Six forceps have to stay warm and within reach beside a wax nozzle. They stand in a block on a heated plate.

- Datum: front edge of the block's bay, on its centreline, at floor level; y rearward, mm.
- The bay is 46 wide and 65 long. A drain groove, 9 wide, runs along the centreline under the block.
- Two dowels, 5 in diameter, stand 15 high at (±11, 6). The block lifts off them by hand, without tools.
- Forceps tips measure up to 6.5 x 3.
- Overhead is the dispensing nose. Its floor is 92.5 up and reaches 30 either side of the centreline at y = 0, and 35 at y = 53. Forceps must pass beside it.
- Wax that drips off the tips must drain away.
- The plate is at 55 to 70 °C, at most 99 °C, and is the only source of heat.
- Wiped with ethanol and wax remover; 300 a year.

Forceps standing upright in a block this narrow would strike the nose, so the slots lean outward by 22°. They start 11.5 from the centreline at the top face, 22 up. At the nose's floor, 70.5 higher, an axis is 11.5 + 70.5 x tan 22° = 40 out, against 35 for the nose at the rear pair. Wide handles are to be tested against that 5.

The block is milled from 6061 aluminium, which draws heat up from the plate. Each slot is 9 x 3.5 with round ends, so a 6.5 x 3 tip drops in freely. The slots run right through and open over the groove, so wax drains out of them. Each opposite pair meets at the foot, where two full-width tips would touch.

The slots are turned by 45° and spaced 18 apart. The dowel sockets are 5.2 wide, for an easy lift, and 16 deep, so the block rests on its base and not on the dowels' ends. The top also has a recess 10 wide and 3 deep.

The model, in CadQuery:

```python
"""Forceps block. The forceps block lifts off two dowels. Its three slots a side run right through, and drain into the plate's groove."""

from math import cos, radians
import cadquery as cq

WARMER_W, WARMER_D, WARMER_H = 36, 59, 22
SLOT_X, SLOT_YS, SLOT_L, SLOT_W, SLOT_ANGLE, POCKET_W, POCKET_D = 11.5, (17, 35, 53), 9, 3.5, 45, 10, 33.5
SLOT_LEAN, POCKET_DEPTH = 22, 3  # the slots lean outward, so that forceps clear the nose
SLOT_RUN = WARMER_H / cos(radians(SLOT_LEAN))
DOWELS = [(-11, 6), (11, 6)]
DOWEL_SOCKET = (5.2, 16)

warmer = (
    cq.Workplane("XY")
    .box(WARMER_W, WARMER_D, WARMER_H, centered=(True, False, False))
    .edges("|Z")
    .fillet(1)
)

for side in (-1, 1):
    slots = (
        cq.Workplane("XY", origin=(side * SLOT_X, 0, WARMER_H))
        .transformed(rotate=(0, side * SLOT_LEAN, 0))
        .pushPoints([(0, y) for y in SLOT_YS])
        .slot2D(SLOT_L, SLOT_W, -side * SLOT_ANGLE)
        .extrude(SLOT_RUN + 3, both=True)
    )
    warmer = warmer.cut(slots)

pocket = (
    cq.Workplane("XY", origin=(0, WARMER_D, WARMER_H - POCKET_DEPTH))
    .box(POCKET_W, 2 * POCKET_D, POCKET_DEPTH, centered=(True, True, False))
    .edges("|Z")
    .fillet(1.5)
)
sockets = cq.Workplane("XY").pushPoints(DOWELS).circle(DOWEL_SOCKET[0] / 2).extrude(DOWEL_SOCKET[1])

result = warmer.cut(pocket).cut(sockets)
```
